- Joins both legs of a 1.75 kg walking robot to its chest. One a robot, 200 a year.
- Datum: midway between the two hip roll axes, which run front to back (y) at x ±32.5, z 0; dimensions in mm.
- Two servos lie with their tails toward the middle: cases x ±2.5 to ±42.5, y ±20, z ±10. Each has M2 threads in its front and rear faces at x ±12.5, z ±7 and x ±5.5, z 0.
- Their output discs, 20 in diameter, turn in front of and behind the cases.
- Chest above: a recess 36.4 wide, open at the rear, front wall at y −24.2, roof at z 13.2. M3 threaded inserts in the roof at x ±11, y ±12.
- Leads run flat below, at z −11.6.
- Worst load: one servo stalls at 2.45 N m about its axis.
- Servos slide in from the sides; indoor use.

Both servos offer threads front and rear, so the piece is a deck with two plates, all in one. The plates are 3.8 mm thick and 36 mm wide, which covers all six screws on each side and stops 4.5 mm short of the turning discs. A 4.6 mm web joins the plates between the servos' tails and stops both.

The deck is 3 mm, enough for countersunk M3 heads, and lies flat against the chest. A stalled servo tries to tip it: 2.45 N m over the 22 mm between the screws is 111 N, or 56 N on each of two screws.

It is printed in PETG standing on its end, so that the layers run round deck and plates. Laid flat, the plates would hang on the bond between layers. The bays flare at their mouths, so that the servos slide in easily. The underside ends at z −10.5, clear of the leads.

The model, in build123d:

```python
"""Pelvis. Front and rear plates under a deck; the hip roll servos lie tail to tail between them."""

from build123d import *

SERVO_W = 20
SERVO_H = 40
SERVO_TAIL = 30
CASE_HOLES = [(20, -7), (20, 7), (27, 0)]
M2_CLEAR = 2.4
M2_SINK = 4.4
M3_CLEAR = 3.4
M3_SINK = 6.7
HIP_X = 32.5
FIT = 0.2
LEAD_IN = 0.7
BAY, BAY_OUT = SERVO_H / 2 + FIT, 24  # cheeks on a servo's case
CHEEK_R = 15
PELVIS_W, PELVIS_DECK, PELVIS_SCREWS = 36, 3, (22, 24)
X = Vector(1, 0, 0)
Y = Vector(0, 1, 0)


def seat(origin, horn, tail):
    """Where a servo lies: a point of its axis, the side of its horn, the way of its tail."""
    return Plane(origin, x_dir=tail, z_dir=horn).location


def case_screws(at, face=BAY_OUT, sides=(1, -1)):
    return [at * Rot(90 - 90 * s, 0, 0) * Pos(x, y, face) for s in sides for x, y in CASE_HOLES]


def sunk_hole():
    """Countersunk M2 clearance hole through one cheek."""
    with BuildPart() as hole:
        with BuildSketch(Plane.XZ):
            Polygon((0, 2), (0, -4.6), (M2_CLEAR / 2, -4.6), (M2_CLEAR / 2, (M2_CLEAR - M2_SINK) / 2), (M2_SINK / 2, 0), (M2_SINK / 2, 2), align=None)
        revolve(axis=Axis.Z)
    return hole.part


SUNK_HOLE = sunk_hole()


def block(x0, x1, y0, y1, z0, z1):
    return Solid.make_box(abs(x1 - x0), abs(y1 - y0), abs(z1 - z0), Plane((min(x0, x1), min(y0, y1), min(z0, z1))))


def bay_mouth(at, start, across=(-CHEEK_R, CHEEK_R)):
    """The lead-in of a bay whose cheeks begin so far from the servo's axis, toward its tail."""
    with BuildPart() as mouth:
        for x, flare in ((start - 2 * LEAD_IN, 2 * LEAD_IN), (start + 2 * LEAD_IN, 0)):
            with BuildSketch(Plane.YZ.offset(x)):
                with Locations((sum(across) / 2, 0)):
                    Rectangle(across[1] - across[0] + 2 * flare, 2 * (BAY + flare))
        loft(ruled=True)
    return at * mouth.part


HIP_ROLL_SEAT = {s: seat((s * HIP_X, 0, 0), -Y, X * -s) for s in (-1, 1)}
PELVIS_SCREW_AT = [Pos(x * PELVIS_SCREWS[0] / 2, y * PELVIS_SCREWS[1] / 2, SERVO_W / 2 + 0.2) * Rot(180, 0, 0) for x in (-1, 1) for y in (-1, 1)]

under = SERVO_W / 2 + 0.2
with BuildPart() as pelvis:
    add(block(-PELVIS_W / 2, PELVIS_W / 2, -BAY_OUT, BAY_OUT, -under - 0.3, under + PELVIS_DECK))
    chamfer(pelvis.edges().filter_by(Axis.Z), 0.5)
    add(block(-PELVIS_W, PELVIS_W, -BAY, BAY, -SERVO_W, under), mode=Mode.SUBTRACT)
    add(block(SERVO_TAIL - HIP_X + 0.2, HIP_X - SERVO_TAIL - 0.2, -BAY, BAY, -under - 0.3, under))  # web between the servos
    add([bay_mouth(at, HIP_X - PELVIS_W / 2, (-under - (s < 0) * SERVO_W, under + (s > 0) * SERVO_W)) for s, at in HIP_ROLL_SEAT.items()], mode=Mode.SUBTRACT)
    with Locations(*PELVIS_SCREW_AT):
        CounterSinkHole(M3_CLEAR / 2, M3_SINK / 2, PELVIS_DECK, 90)
    with Locations(*[p for at in HIP_ROLL_SEAT.values() for p in case_screws(at)]):
        add(SUNK_HOLE, mode=Mode.SUBTRACT)

result = pelvis.part
```
